Two of a spraying drone's four rotors turn clockwise, seen from above. This is their blade, two to a rotor.

It swings freely on a steel sleeve, 12 mm outside, upright and 33 mm from the shaft. A plain bush 12 × 20 × 13 mm goes between. The hub leaves a gap of 15 mm; washers and a spring take 1.7 mm of it. An antenna limits the tip to 479 mm from the shaft.

A rotor hovers with 95 N at about 2,800 rpm, pulls 180 N at about 3,900, and can reach 4,600. Large, slow blades save power, so use the room. Expect rain, pesticide, and knocks from people folding it. Our moulders run no carbon-filled plastic. 8,000 a year.

At 8,000 a year the blade is moulded, and with carbon fill ruled out I take glass-filled nylon. It is less stiff, so I spend thickness: 6.2 mm at radius 150, falling to 2.1 at the tip.

The tip lies 431 mm from the shaft, which leaves about 47 mm to the antenna. The blade is widest, about 97 mm, at radius 150 and narrows to 37. Its angle falls from 13 to 6 degrees over that length, as the air meets it faster.

The eye is 32.8 mm across and fills the 13.3 mm left by the washers. The blade weighs about 0.127 kg, centred 0.19 m out, so at 4,600 rpm it pulls 0.127 × 0.19 × 482² = 5.6 kN. Beside the bush there are 2 × 6.4 × 13.3 = 170 mm², a mean of 33 MPa.

Two flutes under the neck leave a 4.4 mm skin and three ribs, so the thick root cools without sinking. The peak stress at the bush's edge, and flutter with wet nylon, must be tested.

The model, in build123d:

```python
"""Clockwise blade."""

import math
from functools import cache
from build123d import *

DRAFT = 1.0
BLADE_PIVOT = 33
ROOT_R = 16.4
ROOT_THICK = 13.3
EYE_BUSH = (20, 13)
ROOT_WALL, FLUTE_END = 4.4, 68  # two flutes under the neck leave a skin and three ribs
BLADE_ROWS = [(38, 14, 0, -14, 0, 12.6, 9), (52, 14.5, 0, -14.5, 0, 12, 8.5), (70, 18, 1.5, -23, -2.5, 9.8, 4.4), (95, 22, 5, -45, -8, 6.9, 1.5), (125, 24, 8, -68, -13, 6.3, 0.9),
              (150, 23, 9, -72, -13, 6.2, 0.9), (185, 21, 10, -69, -9, 5.8, 0.9), (270, 16, 8, -57, -5, 5, 0.9), (355, 10, 2, -43, -6, 3.7, 0.9), (431, 4, -5, -33, -9, 2.1, 0.9)]
BLADE_PROFILE = ((0, 0), (0.04, 0.62), (0.12, 0.94), (0.24, 1), (0.45, 0.68), (0.7, 0.24), (0.85, 0.09), (1, 0))  # share of the chord, and of the thickness over the land
SIDES = (-1, 1)


def tan(degrees):
    return math.tan(math.radians(degrees))


def outline(points, inset=0.0, plane=Plane.XY):
    """The face within corners (x, y) or (x, y, radius), moved inward by inset."""
    flat = [Vector(p[0], p[1]) for p in points]
    sense = math.copysign(1, sum(a.cross(b).Z for a, b in zip(flat, flat[1:] + flat[:1])))
    corners = []
    for k, p in enumerate(flat):
        into, out = (p - flat[k - 1]).normalized(), (flat[(k + 1) % len(flat)] - p).normalized()
        inward = Vector(-(into + out).Y, (into + out).X) * (sense / (1 + into.dot(out)))
        corner, turn = p + inward * inset, math.atan2(into.cross(out).Z, into.dot(out))
        if len(points[k]) < 3:
            corners.append([corner])
            continue
        r = max(points[k][2] - inset * math.copysign(1, turn * sense), 0.3)
        reach = r * math.tan(abs(turn) / 2)
        corners.append([corner - into * reach, corner + (out - into).normalized() * r * (1 / math.cos(turn / 2) - 1), corner + out * reach])
    edges = []
    for here, ahead in zip(corners, corners[1:] + corners[:1]):
        edges += [Edge.make_three_point_arc(*here)] if len(here) > 1 else []
        edges += [Edge.make_line(here[-1], ahead[0])] if (here[-1] - ahead[0]).length > 1e-6 else []
    return plane * Face(Wire(edges))


def tapered(points, plane, height, draft=DRAFT, inset=0.0):
    """An extrusion of that outline from the plane, which narrows by its draft."""
    ends = [outline(points, inset + abs(h) * tan(draft), plane.offset(h)) for h in (0, height)]
    return Solid.make_loft([f.outer_wire() for f in ends], ruled=True) if draft else Solid.extrude(ends[0], plane.z_dir * height)


def spun(side):
    """The solid that the outline (r, z) sweeps round the z axis."""
    return Solid.revolve(outline(side, plane=Plane.XZ), 360, Axis.Z)


def faired(rows, count):
    """Rows at even steps of their first value, on curves that pass through the given ones without overshooting."""
    rates = [[(v - u) / (b[0] - a[0]) for u, v in zip(a, b)] for a, b in zip(rows, rows[1:])]
    slopes = [rates[0], *([2 * p * q / (p + q) if p * q > 0 else 0 for p, q in zip(a, b)] for a, b in zip(rates, rates[1:])), rates[-1]]
    out = []
    for i in range(count):
        x = rows[0][0] + (rows[-1][0] - rows[0][0]) * i / (count - 1)
        k = min(sum(r[0] <= x for r in rows), len(rows) - 1) - 1
        h = rows[k + 1][0] - rows[k][0]
        t = (x - rows[k][0]) / h
        out.append([(1 + 2 * t) * (1 - t) ** 2 * a + t * (1 - t) ** 2 * h * p + t * t * (3 - 2 * t) * b + t * t * (t - 1) * h * q for a, b, p, q in zip(rows[k], rows[k + 1], slopes[k], slopes[k + 1])])
    return out


def other_hand(piece):
    with BuildPart() as part:
        add(piece)
        mirror(about=Plane.XZ, mode=Mode.REPLACE)
    return part.part


def blade_stations(count=28):
    """For each section its leading edge, trailing edge, thickness and edge land; the pivot is the origin."""
    return [(Vector(r - BLADE_PIVOT, lead_y, lead_z), Vector(r - BLADE_PIVOT, trail_y, trail_z), thick, land) for r, lead_y, lead_z, trail_y, trail_z, thick, land in faired(BLADE_ROWS, count)]


def camber_point(lead, trail, share):
    return lead + (trail - lead) * share + Vector(0, 0, 0.14 * abs(lead.Z - trail.Z) * 4 * share * (1 - share))


@cache
def blade_body():
    sections = []
    for lead, trail, thick, land in blade_stations():
        top, under = ([camber_point(lead, trail, s) + Vector(0, 0, side * (land + (thick - land) * full) / 2) for s, full in BLADE_PROFILE] for side in (1, -1))
        skins = [Edge.make_spline(points, parameters=[s for s, _ in BLADE_PROFILE]) for points in (top, under)]
        sections.append(Wire([skins[0], Edge.make_line(top[-1], under[-1]), skins[1], Edge.make_line(under[0], top[0])]))
    return Solid.make_loft(sections)


@cache
def blade_flutes():
    start, rib = EYE_BUSH[0] / 2 + ROOT_WALL, ROOT_WALL / 2
    plans = [[(start - 0.4, side * rib, 1), (FLUTE_END, side * rib, 3), (FLUTE_END, side * 15.5, 3), (38, side * 14, 20), (19, side * 10, 20), (start - 4, side * 9.8, 1)] for side in SIDES]
    return [tapered(plan, Plane.XY.offset(5), -15, -DRAFT) & Pos(0, 0, -ROOT_WALL) * blade_body() for plan in plans]


@cache
def make_blade():
    """For a rotor that turns anticlockwise."""
    with BuildPart() as blade:
        add(blade_body())
        add(spun([(0, -ROOT_THICK / 2), (ROOT_R - 0.15, -ROOT_THICK / 2), (ROOT_R, 0), (ROOT_R - 0.15, ROOT_THICK / 2), (0, ROOT_THICK / 2)]))
        Cylinder(EYE_BUSH[0] / 2 - 0.02, ROOT_THICK, mode=Mode.SUBTRACT)
        add(blade_flutes(), mode=Mode.SUBTRACT)
    return blade.part


@cache
def make_clockwise_blade():
    return other_hand(make_blade())


result = make_clockwise_blade()
```
